The scabbling head hangs between two upright plates under a cross bar; this is the one on the machine's right. Take the axis of the head's rubber mount as datum. The bar's underside is 160 mm above it. The bar reaches from 58 mm ahead of the axis to 62 mm behind, and ends 20 mm outboard of the face that the mount bears on.

The mount offers a flat round face of 110 mm with a 16 mm pin bore in its centre and five M8 threads on a 66 mm circle, one of them straight above the axis. Its rubber centres about 28 mm inboard of that face.

If the head snags on this side, the lift pulls with 3.6 kN at the mount. The mount also twists the plate with 215 N m before it meets its stop. We run close to walls, so nothing may stand proud outside. Five a year.

The snag load acts 28 mm inboard of the plate's face, so it bends the plate as well as pulling it. With 20 mm of S235 the lever to mid-thickness is 38 mm. Across the 120 mm neck that makes 3,600 × 38 / 8,000 = 17 MPa. The thickness brings the plate flush with the bar's end, and gives the screw heads depth to sink into.

It is laser-cut: a 120 mm strip, as wide as the bar it is welded to, ending in a round of 76 mm radius that backs the mount's whole face with 21 mm to spare.

Five 9 mm holes are countersunk from outside for M8 screws, so no head catches on a wall. Clearance holes don't locate anything, so a pin in the centre does. Its hole is reamed to 15.98 for a press fit, after the yoke is welded, in line with the opposite one.

The model, in build123d:

```python
"""Right yoke plate. The mount's axis is at y = -790, z = 325, and the face that the mount bears on at x = 0.
Outboard is toward -x, ahead toward -y, and up toward +z."""

import math
from build123d import *

X = Vector(1, 0, 0)
Z = Vector(0, 0, 1)
CUT = Mode.SUBTRACT
COARSE = {3: 0.5, 4: 0.7, 5: 0.8, 6: 1, 8: 1.25, 10: 1.5, 12: 1.75, 16: 2, 20: 2.5}
CLEAR = {3: 3.4, 5: 5.5, 6: 6.6, 8: 9, 10: 11, 12: 13.5}
YOKE_Y, YOKE_Z, YOKE_T, YOKE_EYE_R = (-848, -728), 485, 20, 76
HEAD_Y = -790
HEAD_Z = 325
MOUNT_PCD = 66
MOUNT_PIN = 16
DRILLED = []  # the holes of the piece being built that are drilled, not cut with its outline


def at(point, way=Z, x_dir=None):
    """The place at a point whose z axis runs along way."""
    return Plane(Vector(point), x_dir=x_dir, z_dir=way).location


def ring(d, count, first=0):
    return [(d / 2 * math.cos(a), d / 2 * math.sin(a)) for a in (math.radians(first + 360 * k / count) for k in range(count))]


def drilled(points, way, d, depth, blind=False, tap=False, pitch=None, ream=False, sink=0):
    """Holes from points along way. A blind thread is drilled four pitches deeper, and ends in the drill's point; a reamed hole has a lead-in."""
    pitch, sink = (pitch or COARSE[d]) if tap else 0, round(d) + 1.5 if ream else sink
    core = round((d - pitch) * 10 + 0.01) / 10 if tap else d
    full = depth + 4 * pitch * blind
    line = [(0, 0), (sink / 2, 0), (d / 2, (sink - d) / 2)] if sink else [(0, 0), (d / 2, 0)]
    line += [(d / 2, depth)] + ([(core / 2, depth), (core / 2, full)] if tap and blind else []) + [(0, full + 0.3 * core * blind)]
    with BuildSketch(Plane.XZ, mode=Mode.PRIVATE) as half:
        Polygon(*line, align=None)
    tool = revolve(half.sketch, Axis.Z, mode=Mode.PRIVATE)
    with Locations(*(at(p, way) for p in points)):
        add(tool, mode=CUT)
    DRILLED.extend(dict(at=Vector(p), way=Vector(way), d=d, core=core, depth=depth, full=full, blind=blind, pitch=pitch, ream=ream, sink=sink) for p in points)


side = -1

with BuildPart() as plate:
    with BuildSketch(Plane.YZ):
        Polygon((YOKE_Y[0], YOKE_Z), (YOKE_Y[0], HEAD_Z), (YOKE_Y[1], HEAD_Z), (YOKE_Y[1], YOKE_Z), align=None)
        with Locations((HEAD_Y, HEAD_Z)):
            Circle(YOKE_EYE_R)
    extrude(amount=side * YOKE_T)
    drilled([(side * YOKE_T, HEAD_Y + y, HEAD_Z + z) for y, z in ring(MOUNT_PCD, 5, 90)], X * -side, CLEAR[8], YOKE_T, sink=2.24 * 8)
    drilled([(side * YOKE_T, HEAD_Y, HEAD_Z)], X * -side, MOUNT_PIN - 0.02, YOKE_T, ream=True)  # an undersize reamer, for the pin's press fit

result = plate.part
```
